- The removable back of a rover's power box. All the electrical units ride on it and draw out with it.
- Box: 245 wide, 168 high, 120 deep, open at the back. Foam tape, 16 wide and 1.5 thick, runs round the outside of its rim and should be squeezed to 1. Its 2.7 mm screw holes are 10 in front of the open edge, 66 above and below the middle, on both sides.
- Units, with width x height and the pitch of their two M4 holes: fuse block 36 x 56, 20; contactor 56 x 50, 40; branch fuses 130 x 40, 114; stop relay 32 x 50, 16; converter 62 x 50, 46; precharge unit 36 x 44, 20.
- A return bar inside and a heat sink outside share four M4 screws at 34 pitch.
- A 22 mm main switch, reached from behind.
- Eight M16 glands, 19 across flats, leaving upward.
- Showers and grit. One a year.

One lid a year means laser-cut sheet. I fold four sides up from 2 mm 5052-H32, which bends without cracking, and close the corner seams with sealer before painting.

The pan is 251 x 174 outside, which leaves 1 mm all round the box for the squeezed tape. It is 62 deep: 20 overlaps the box, and 42 stands behind it. The glands sit in the top side, 22 from the back, so their nuts clear the box's edge. At 27 pitch their hexagons stay 5 mm apart.

All six units screw to the back wall through 4.5 mm holes. The main switch sits there too, in a 22.3 hole. The return bar and heat sink clamp one side wall between them, so four holes in it serve both.

Four 4 mm holes in the sides take tapping screws into the box.

CAD program (CadQuery, mm):

```python
"""Power lid."""

import cadquery as cq

BOX_W = 245
BOX_T = 2
BOX_FRONT = 8
LID_PLAY = 1
POWER_BOX, POWER_LID = (168, 120), (62, 170)  # height and depth; the lid's depth and back
PLUG_D = 22
RETURN_BAR_AT = 22
RETURN_BAR_SCREWS = (-51, -17, 17, 51)
MAIN_SWITCH_AT = (80, 12)  # in the power lid's back
POWER_UNITS = {"Fuse block": ((76, -48), (36, 56, 45)), "Contactor": ((22, -50), (56, 50, 70)), "Branch fuses": ((-44, 22), (130, 40, 40)), "Stop relay": ((42, 17), (32, 50, 70)),
               "Converter": ((-84, -50), (62, 50, 40)), "Precharge unit": ((-30, -50), (36, 44, 32))}
LID_PORTS = [(-98 + 27 * k, 22) for k in range(8)]  # in the top
CLEAR = {3: 3.4, 4: 4.5, 5: 5.5, 6: 6.6, 8: 9, 10: 11}
TAPPING_CLEAR = 4
GLAND_D = 16


def strip(plane, half, depth, across):
    """A sheet with two sides folded up."""
    t = BOX_T
    return (
        cq.Workplane(plane)
        .moveTo(-half - t, depth)
        .vLineTo(2 * t)
        .tangentArcPoint((2 * t, -2 * t))
        .hLineTo(half - t)
        .tangentArcPoint((2 * t, 2 * t))
        .vLineTo(depth)
        .hLineTo(half)
        .vLineTo(2 * t)
        .tangentArcPoint((-t, -t))
        .hLineTo(-half + t)
        .tangentArcPoint((-t, t))
        .vLineTo(depth)
        .close()
        .extrude(across, both=True)
    )


def pan(w, h, depth):
    """A sheet with four sides folded up; its corner seams are filled with seam sealer before it is painted."""
    t, a, b = BOX_T, w / 2 - BOX_T, h / 2 - BOX_T
    rims = cq.Workplane("XY", origin=(0, 0, 3 * t))
    sides = rims.pushPoints([(s * (a + t / 2), 0) for s in (1, -1)]).rect(t, 2 * b - 0.6).extrude(depth - 3 * t)
    ends = rims.pushPoints([(0, s * (b + t / 2)) for s in (1, -1)]).rect(2 * a - 0.6, t).extrude(depth - 3 * t)
    return strip("XZ", a, depth, b - t).union(strip("YZ", b, depth, a - t)).union(sides).union(ends)


def lid_screws(box, lid):
    """Heights on a box's side, and how far behind its front they lie."""
    return [(s * (box[0] / 2 - 18), (lid[1] - lid[0] + BOX_FRONT + box[1]) / 2 - BOX_FRONT) for s in (1, -1)]


def unit_screws(units):
    return [(x + s * (size[0] / 2 - 8), y) for (x, y), size in units.values() for s in (1, -1)]


def lid_body(box, lid, units):
    """A lid lies with its back on z = 0 and its top toward +Y."""
    over = 2 * (BOX_T + LID_PLAY)
    side_holes = (
        cq.Workplane("YZ")
        .pushPoints([(y, lid[1] - BOX_FRONT - z) for y, z in lid_screws(box, lid)])
        .circle(TAPPING_CLEAR / 2)
        .extrude(BOX_W, both=True)
    )
    unit_holes = cq.Workplane("XY").pushPoints(unit_screws(units)).circle(CLEAR[4] / 2).extrude(BOX_T)
    return pan(BOX_W + over, box[0] + over, lid[0]).cut(side_holes).cut(unit_holes)


main_switch_hole = cq.Workplane("XY").center(*MAIN_SWITCH_AT).circle((PLUG_D + 0.3) / 2).extrude(BOX_T)

# On the outside of the power lid.
return_bar_holes = (
    cq.Workplane("YZ", origin=(BOX_W / 2 + LID_PLAY + BOX_T, 0, RETURN_BAR_AT))
    .pushPoints([(y, 0) for y in RETURN_BAR_SCREWS])
    .circle(CLEAR[4] / 2)
    .extrude(-BOX_T)
)

# The places of a lid's glands, on its outside.
top = POWER_BOX[0] / 2 + BOX_T + LID_PLAY
gland_holes = (
    cq.Workplane("XZ", origin=(0, top, 0))
    .pushPoints(LID_PORTS)
    .circle((GLAND_D + 0.2) / 2)
    .extrude(BOX_T)
)

lid = (
    lid_body(POWER_BOX, POWER_LID, POWER_UNITS)
    .cut(main_switch_hole)
    .cut(return_bar_holes)
    .cut(gland_holes)
)

result = lid
```
